A toy drone shaped like a jet fighter carries two upright fins on its rear deck. They are there for looks, and they hit the floor first when it lands on its back.

Measured with x aft from the nose tip and z up from the floor:
- The deck's top is at z 53.2 at x 283 and falls 1 in 40 toward the rear.
- A slot in the deck takes the fin: x 283 to 333, 5.2 mm wide, 2.2 mm deep.
- A propeller turns inboard of each fin, so nothing may stand more than 4 mm inboard of the slot's middle plane.
- The top stays below z 115.
- The aircraft weighs about 92 g and may fall 1 m onto the fin tips. The fin may bend, but should spring back and have no hard edge.
- Each fin weighs under 0.5 g.
- 400,000 a year, for left and right.

A fin that weighs almost nothing and springs back after a fall points to bead foam. I choose expanded polypropylene at 30 g/l: about 11 cm³ weighs 0.3 g.

It is moulded lying flat, parted in its middle plane. Both faces are alike, so one mould serves left and right. The fin is 5.2 mm thick and rounds off toward its free edges, which gives it draft and leaves no sharp rim.

The leading edge rises at about 48° to a top just under z 100, some 47 mm above the deck. The root is cut to the deck's slope so that no gap shows. A tab fills the slot, 50 mm long and 2.2 mm deep, with its ends leaning in 0.3 mm to find the way. Glue holds it there.

The small pips on both faces are the marks of the mould's steam vents.

The model, in CadQuery:

```python
"""Fin."""

import math
import cadquery as cq

DECK_X, DECK_Z, DECK_SLOPE = 150, 56.5, 1 / 40  # wing and rear deck share one top face, which falls aft
VENT_PIP_D, VENT_PIP_H, VENT_RING_R = 0.8, 0.2, 1.4  # marks of the mould's steam vents
FIN_T = 5.2
FIN_RIM = [(275.5, 46, 0.5), (275.5, 56.5, 2), (314, 100, 6), (336.5, 99.5, 5), (339.5, 46, 0.5)]  # x, z, radius
FIN_CROWN = [(277.5, 47, 0.3), (277.5, 56, 1), (315, 98, 4), (334.5, 97.5, 3), (337.5, 47, 0.3)]
FIN_TAB_X, FIN_TAB_DEPTH = (283, 333), 2.2
FIN_VENTS = [(297, 62), (317, 68), (328, 90), (330, 60)]


def polar(radius, degrees):
    return radius * math.cos(math.radians(degrees)), radius * math.sin(math.radians(degrees))


def deck_z(x):
    return DECK_Z - (x - DECK_X) * DECK_SLOPE


def outline(corners, height):
    """A closed outline through corners (x, y, radius), lifted to height."""
    points = [cq.Vector(x, y, height) for x, y, _ in corners]
    spots = []
    for k, here in enumerate(points):
        back = (points[k - 1] - here).normalized()
        on = (points[(k + 1) % len(points)] - here).normalized()
        bend = math.acos(back.dot(on)) / 2
        reach = corners[k][2] / math.tan(bend)
        spots.append([here + back * reach, here + back * (reach * 0.42), here + on * (reach * 0.42), here + on * reach])
    edges = []
    for k, corner in enumerate(spots):
        edges.append(cq.Edge.makeBezier(corner))
        edges.append(cq.Edge.makeLine(corner[-1], spots[(k + 1) % len(spots)][0]))
    return cq.Wire.assembleEdges(edges)


def plate(rim, crown, thickness):
    """A foam plate that is widest at its rim and rounds off to the crown on both sides."""
    wires = []
    for inward, rise in ((0, 0), (0.07, 0.3), (0.25, 0.6), (0.55, 0.84), (1, 1)):
        corners = [tuple(a + (b - a) * inward for a, b in zip(p, q)) for p, q in zip(rim, crown)]
        wires.append(outline(corners, thickness / 2 * rise))
    return cq.Workplane(obj=cq.Solid.makeLoft(wires)).mirror("XY", union=True)


def vent_spots(places):
    """The holes of the steam vents in the mould."""
    return [(x + u, y + v) for x, y in places for u, v in [(0, 0)] + [polar(VENT_RING_R, 60 * k) for k in range(6)]]


def make_fin():
    """Lies flat as it is moulded: its y is the aircraft's z."""
    # the root follows the deck and leaves a tab
    (x0, x1), front, rear = FIN_TAB_X, FIN_RIM[0][0] - 1, FIN_RIM[-1][0] + 1
    root = (
        cq.Workplane("XY", origin=(0, 0, -FIN_T))
        .polyline([
            (front, deck_z(front)),
            (front, 0),
            (rear, 0),
            (rear, deck_z(rear)),
            (x1, deck_z(x1)),
            *((x, deck_z(x) - FIN_TAB_DEPTH) for x in (x1 - 0.3, x0 + 0.3)),
            (x0, deck_z(x0)),
        ])
        .close()
        .extrude(2 * FIN_T)
    )
    # each pin runs through the plate and stands out as a pip on both faces
    pips = (
        cq.Workplane("XY", origin=(0, 0, -FIN_T / 2 - VENT_PIP_H))
        .pushPoints(vent_spots(FIN_VENTS))
        .circle(VENT_PIP_D / 2)
        .extrude(FIN_T + 2 * VENT_PIP_H)
    )
    return plate(FIN_RIM, FIN_CROWN, FIN_T).cut(root).union(pips)


result = make_fin()
```
